A garden robot picks its seeds with a hollow needle from two small troughs that ride on one of its columns, and this part holds them there. Each trough is 15 x 28 mm and 14 mm deep, with a rim 2 mm wide to hang by, and lifts out for filling. Measured from the middle of the column's 60 mm wide inner face, which has M5 slots 20 mm to either side, the needle moves straight out from the face along a line 82 mm to one side, comes as near as 10.5 mm, and may press with 45 N if it misses; whatever stands out over the bed costs growing width, so 60 mm is the limit, and 1,000 are wanted a year for use in sun and rain.

The troughs must hang beside the column, not in front of it, so the part is a bracket with a long arm to one side. I mould it in ASA, which stands sunlight.

Two windows of 15.4 x 28.4 mm lie 18 and 40 mm from the face, which leaves 3 mm between the rims. Their middles are 74 mm to the side, so the needle's line falls inside both troughs, about 4 mm from the end wall. The shelf ends 52 mm out, and its unused front corner is cut off at a slant.

A 3 mm back plate, 34 mm deep at the column's edge, carries the arm. With 45 N at 82 - 30 = 52 mm it bears 2,340 / (3 x 34² / 6) = 4 MPa, even without help from the shelf. At the outer trough, 40 mm from the face, the force also twists plate and shelf together: 45 x 40 x 3 / ((34 + 42) x 3³ / 3) = 8 MPa, which ASA bears. Four ribs stiffen the shelf, two of them beside the windows. The mould opens away from the back plate, and a slide forms the windows.

The part in FreeCAD (millimetres):

```python
"""Trough holder."""

import math
import FreeCAD as App
import Part
from FreeCAD import Vector

CELL = 20
M5_CLEAR = 5.5
THICK_WALL = 3
DRAFT = 1
HOLDER_REACH = 52
HOLDER_END = 93
HOLDER_DROP = 34
HOLDER_SCREWS = 20
HOLDER_SLANT = -45  # where the shelf's slanted front edge reaches its full width
HOLDER_TIP, HOLDER_RIBS = 16, ((9, HOLDER_DROP), (-9, HOLDER_DROP), (-54, 26), (-91, 15))  # place and depth of each
TROUGH = (15, 28, 14)
TROUGHS_X = (18, 40)
TROUGH_Y = 74


def prism(points, direction):
    """A closed polygon, extruded."""
    return Part.Face(Part.makePolygon(points + points[:1])).extrude(direction)


def panel(x0, x1, y0, y1, z=0):
    """A rectangle between limits, as a wire."""
    return Part.makePolygon([Vector(x, y, z) for x, y in ((x0, y0), (x1, y0), (x1, y1), (x0, y1), (x0, y0))])


def drafted_panel(x0, x1, y0, y1, height):
    """A panel standing on z = 0 that narrows towards its top."""
    inset = height * math.tan(math.radians(DRAFT / 2))
    top = panel(x0 + inset, x1 - inset, y0 + inset, y1 - inset, height)
    return Part.makeLoft([panel(x0, x1, y0, y1), top], True, True)


def trough_windows():
    width, height = TROUGH[1] + 0.4, TROUGH[0] + 0.4
    depth = THICK_WALL + 0.5
    windows = []
    for z in TROUGHS_X:
        window = Part.makeBox(width, depth + 1, height, Vector(-TROUGH_Y - width / 2, -depth, z - height / 2))
        corners = [e for e in window.Edges if e.BoundBox.YLength > depth]
        windows.append(window.makeFillet(3.2, corners))
    return windows


def make_trough_holder():
    """The back lies on z = 0, the shelf's top on y = 0."""
    half = 1.5 * CELL
    back = prism(
        [
            Vector(half, 0, 0),
            Vector(-HOLDER_END, 0, 0),
            Vector(-HOLDER_END, -HOLDER_TIP, 0),
            Vector(-half, -HOLDER_DROP, 0),
            Vector(half, -HOLDER_DROP, 0),
        ],
        Vector(0, 0, THICK_WALL),
    )
    shelf = drafted_panel(-HOLDER_END, half, -THICK_WALL - 0.3, 5, HOLDER_REACH)
    shelf = shelf.cut(Part.makeBox(HOLDER_END + half + 2, 10, HOLDER_REACH + 2, Vector(-HOLDER_END - 1, 0, -1)))

    ribs = []
    for x, drop in HOLDER_RIBS:
        rib = drafted_panel(x - 1.3, x + 1.3, -drop, -1, HOLDER_REACH - 2)
        slope = prism(
            [
                Vector(x - 2, -drop - 1, THICK_WALL),
                Vector(x - 2, -THICK_WALL - 1, HOLDER_REACH - 2),
                Vector(x - 2, -THICK_WALL - 1, HOLDER_REACH),
                Vector(x - 2, -drop - 1, HOLDER_REACH),
            ],
            Vector(4, 0, 0),
        )
        ribs.append(rib.cut(slope))
    holder = back.multiFuse([shelf] + ribs).removeSplitter()

    slant = prism(
        [Vector(half, 1, THICK_WALL), Vector(half, 1, HOLDER_REACH), Vector(HOLDER_SLANT, 1, HOLDER_REACH)],
        Vector(0, -HOLDER_DROP - 2, 0),
    )
    holder = holder.cut(slant)
    for x in (-CELL, CELL):
        holder = holder.cut(Part.makeCylinder(M5_CLEAR / 2, THICK_WALL + 2, Vector(x, -HOLDER_SCREWS, -1)))
    for window in trough_windows():
        holder = holder.cut(window)
    return holder.removeSplitter()


result = make_trough_holder()
Part.show(result)
```
